Background: the final gear of a robot-joint servo, fixed to the output shaft, which swings 300°.
- It must pass 18.9 N·m to the shaft at the peak, at up to 120°/s without load.
- The driving pinion has 10 teeth, module 1, 20°, profile shift +0.35, 7 mm of face, and sits 25 mm away.
- The shaft offers a seat of 10.02 mm with a straight knurl 0.1 mm higher, 6.4 mm long, ending at a 12 mm collar.
- The flange of a bronze bush, 16 mm across, lies 6.6 mm from the collar's face. The gear itself takes the shaft's thrust there, with 0.1 mm of room at mid-float.
- The housing's nearest wall is 21 mm from the axis.
- Greased; 3,000 a year.

The 25 mm centres give 40 teeth at module 1, with a shift of −0.35 to match the pinion. The tips reach 20.65 mm, just inside the wall.

The width follows from the thrust. From the collar to the bush's flange there are 6.6 mm, so a 6.5 mm gear leaves the 0.1 mm asked for. It stands 0.1 mm beyond the knurled seat, so its flat face, not the seat's edge, meets the bronze.

18.9 N·m at a 20 mm pitch radius is 945 N, or 1,050 N with the mesh's loss. I estimate about 1,900 MPa on the flanks. That calls for a case-hardened gear, so it is 16MnCr5, turned, hobbed and hardened. The bore is then ground to 10 mm through the case, because the shaft's knurl can't bite into a hard skin. The quenched core beneath still has about 40 HRC, and a 42CrMo4 shaft at its usual 30 HRC would only flatten its knurl there. So the shaft's seat must be induction-hardened to 55 HRC before the gear is pressed on. A 0.3 mm lead-in at each mouth starts the press straight.

CAD program (FreeCAD, mm):

```python
"""Output gear."""

import math
import FreeCAD as App
import Part
from FreeCAD import Vector


def polar(radius, angle):
    return Vector(radius * math.cos(math.radians(angle)), radius * math.sin(math.radians(angle)), 0)


STAGE_4 = (1.0, 10, 40)
PRESSURE_ANGLE = 20
SHIFT = 0.35  # plus on pinions, minus on wheels
BACKLASH = 0.025  # off each gear's tooth; all the servo's teeth and bearings together leave 0.5 degrees of play at the output shaft, where its position sensor reads
OUTPUT_GEAR_W = 6.5
OUTPUT_SEAT_D = 10
LEAD_IN = 0.3


def turned(*points):
    """A solid of revolution about Z through (radius, z) points."""
    outline = [Vector(r, 0, z) for r, z in points]
    profile = Part.Face(Part.makePolygon(outline + outline[:1]))
    return profile.revolve(Vector(0, 0, 0), Vector(0, 0, 1), 360)


def bore(d, start, end, lead_start=LEAD_IN, lead_end=0.0):
    """The room of a hole along Z, with a lead-in at either mouth."""
    way, r = math.copysign(1, end - start), d / 2
    first = [(r + lead_start, start), (r, start + way * lead_start)] if lead_start else [(r, start)]
    last = [(r, end - way * lead_end), (r + lead_end, end)] if lead_end else [(r, end)]
    return turned((0, start), *first, *last, (0, end))


def wheel_of(stage):
    return stage[0], stage[2], -SHIFT


def tip_diameter(module, teeth, shift):
    return module * (teeth + 2 + 2 * shift)


def toothed(module, teeth, shift):
    """An involute outline with round roots and a tooth on +X."""
    alpha, pitch = math.radians(PRESSURE_ANGLE), 360 / teeth
    base, tip = module * teeth / 2 * math.cos(alpha), tip_diameter(module, teeth, shift) / 2
    root = tip - 2.25 * module
    foot = root + 0.22 * module
    start = max(base, foot)

    def half_angle(r):
        roll = math.acos(min(base / r, 1))
        return math.degrees((math.pi / 2 + 2 * shift * math.tan(alpha) - BACKLASH / module) / teeth + math.tan(alpha) - alpha - math.tan(roll) + roll)

    radii = [start + (tip - start) * (k / 5) ** 1.5 for k in range(6)]
    edges = []
    for middle in (k * pitch for k in range(teeth)):
        for side in (-1, 1):
            flank = Part.BSplineCurve()
            flank.interpolate([polar(r, middle + side * half_angle(r)) for r in radii])
            edges.append(flank.toShape())
            if foot < start:
                edges.append(Part.LineSegment(polar(foot, middle + side * half_angle(start)), polar(start, middle + side * half_angle(start))).toShape())
        edges.append(Part.Arc(polar(tip, middle - half_angle(tip)), polar(tip, middle), polar(tip, middle + half_angle(tip))).toShape())
        edges.append(Part.Arc(polar(foot, middle + half_angle(start)), polar(root, middle + pitch / 2), polar(foot, middle + pitch - half_angle(start))).toShape())
    return Part.Face(Part.Wire(Part.sortEdges(edges)[0]))


gear = wheel_of(STAGE_4)
width = OUTPUT_GEAR_W
seat = OUTPUT_SEAT_D

part = toothed(*gear).extrude(Vector(0, 0, width))
part = part.cut(bore(seat, 0, width, LEAD_IN, LEAD_IN))

result = part
Part.show(result)
```
